Three legs on each side of a toy crab hang on pegs moulded under its hull, and something must keep them there. Datum: hull centre, floor at z = 0, Y rearward, mm.
- Right-hand pegs at (26.4, −2.6), (24.7, 12.7) and (19, 18.6). The left side is the mirror image, except that its front peg stands at y = 5.4.
- The pegs are ABS, 2 thick, about 1.9 near their ends. They run from a roof at z = 11 down to z = 4.8.
- Legs need the space above z = 6.
- The pegs stand in a pocket of the hull, open below and outward. At z = 6 its walls run through (29, −6.1), (26.5, −8.8), (23.3, −8.8), (23.3, 9.5), (11.2, 9.5), (10.5, 10.2), (10.5, 12.4) and (6.6, 15.4), then straight back; mirrored on the left.
- Bosses for 1.7 mm tapping screws (head 3.2 x 1.4) end at z = 6, at (25.3, −6.9) and (12.6, 12.4), mirrored on the left.
- Nothing, screw heads included, below z = 2.5.
- A grabbed leg pushes its peg sideways with 38 N at mid-height.
- One piece for both sides; 200,000 a year.

Keeping the legs from falling off is the lesser job. A peg loaded by 38 N, 2.5 mm below its root, would bend at 38 x 2.5 / 0.785 = 120 MPa and snap. With its end held too, it is a 5 mm beam at about 30 MPa, or nearly 50 with its play in the hole.

So the plate has holes rather than just covering the pegs. They are 2.05 mm, about 0.07 mm clear all round: close enough to catch a peg early, loose enough to drop over all three. At least 1 mm of plate remains outside each peg hole.

It has four peg holes though each side uses three. With both front positions in it, the same plate turned over fits the left side, and one mould makes both. That also asks for a flat piece with no bosses or countersinks.

It is moulded in ABS, 1.2 mm thick, which puts the screw heads at z = 3.4, clear of the limit.

The plate's inner corner at (23.5, 10) has a 0.5 mm round, where all the others have 1.2 mm. A 1.2 mm round there would pass the pocket's corner with only 0.02 mm to spare, less than moulding can hold, so the plate might jam. The 0.5 mm round leaves 0.2 mm, as along the nearest walls.

The part in FreeCAD (millimetres):

```python
"""Leg retainer. The right one; turned over, it serves on the left."""

import FreeCAD as App
import Part
from FreeCAD import Vector

WALL = 1.2
PLAY = 0.25
CLEAR_D = 1.9
LEG_Z = 8.5
LEG_EYE_H = 4.5
POST_D = 2
POSTS = [(26.4, 5.4), (24.7, 12.7), (19, 18.6), (26.4, -2.6)]
RETAINER_Z = LEG_Z - LEG_EYE_H / 2 - PLAY
RETAINER_SCREWS = [(25.3, -6.9), (12.6, 12.4)]
RETAINER = [(23.5, -8.6), (26.4, -8.6), (28.6, -6), (28.6, 7), (26.9, 13.4), (19.8, 21), (7.3, 21), (7.3, 15.6), (10.8, 12.6), (10.8, 10), (23.5, 10)]


def pins(places, d, z0, z1):
    """Parallel pins or holes along Z."""
    return [Part.makeCylinder(d / 2, z1 - z0, Vector(x, y, z0)) for x, y in places]


low = RETAINER_Z - WALL
outline = Part.makePolygon([Vector(x, y, low) for x, y in RETAINER + RETAINER[:1]])
retainer = Part.Face(outline).extrude(Vector(0, 0, WALL))

corner = Vector(*RETAINER[-1], low + WALL / 2)  # the inner one, whose smaller round clears the pocket's corner
upright = [e for e in retainer.Edges if e.BoundBox.ZLength > WALL / 2]
retainer = retainer.makeFillet(1.2, [e for e in upright if e.CenterOfMass.distanceToPoint(corner) > 0.01])
retainer = retainer.makeFillet(0.5, [e for e in retainer.Edges if e.CenterOfMass.distanceToPoint(corner) < 0.01])

holes = pins(RETAINER_SCREWS, CLEAR_D, low, RETAINER_Z)
holes += pins(POSTS, POST_D + 0.05, low, RETAINER_Z)
for hole in holes:
    retainer = retainer.cut(hole)

result = retainer
Part.show(result)
```
